We need the corner piece at the bottom of a diffusion pump's foreline, where the gas turns from horizontal to straight up. Take the point where the two pipe axes meet as datum. Both pipes are 20 × 1.5 mm stainless tube. One comes in level from the boiler, the other goes up, and each ends 10.7 mm from the datum.

Inside is vacuum, outside the atmosphere, and both joints must be helium tight for good. Oil that condenses higher up runs down through this corner and must get back to the boiler without collecting in a sump. The boiler wall is 24.5 mm from the datum, and a flange overhangs 18.5 mm above it. 400 a year.

Two tubes meet at a right angle with no room for a bend, so I drill the corner into a solid block. It is 304L, which welds cleanly to the tubes, sawn as a 25.4 mm cube from square bar and milled.

Both bores are 17 mm, the same as the inside of the tubes, so the level bore has no step where oil could stand. It runs 10 mm past the datum, 1.5 mm beyond the far side of the upright bore, and leaves a 2.7 mm end wall. The upright bore stops at the datum.

Each mouth has a socket 20.3 mm wide and 2 mm deep. That takes tube as it is sold and stops its end 10.7 mm from the datum. The wall round a socket is 2.5 mm, and the flat face outside it carries the weld fillet.

The model, in CadQuery:

```python
"""Lower block."""

import cadquery as cq

PIPE_PLAY = 0.3
PIPE_D, PIPE_WALL, BLOCK = 20, 1.5, 25.4
SOCKET = 2
PIPE_BORE = PIPE_D - 2 * PIPE_WALL


def pipe_way(plane, face, socket, past):
    """A flat-ended bore from a block's face to past the other bore's axis, with a socket for the tube."""
    bore = cq.Workplane(plane).workplane(offset=-past).circle(PIPE_BORE / 2).extrude(face + past)
    seat = (
        cq.Workplane(plane)
        .workplane(offset=face - socket)
        .circle((PIPE_D + PIPE_PLAY) / 2)
        .extrude(socket)
    )
    return bore.union(seat)


result = (
    cq.Workplane("XY")
    .box(BLOCK, BLOCK, BLOCK)
    .cut(pipe_way("ZY", BLOCK / 2, SOCKET, PIPE_D / 2))
    .cut(pipe_way("XY", BLOCK / 2, SOCKET, 0))
)
```
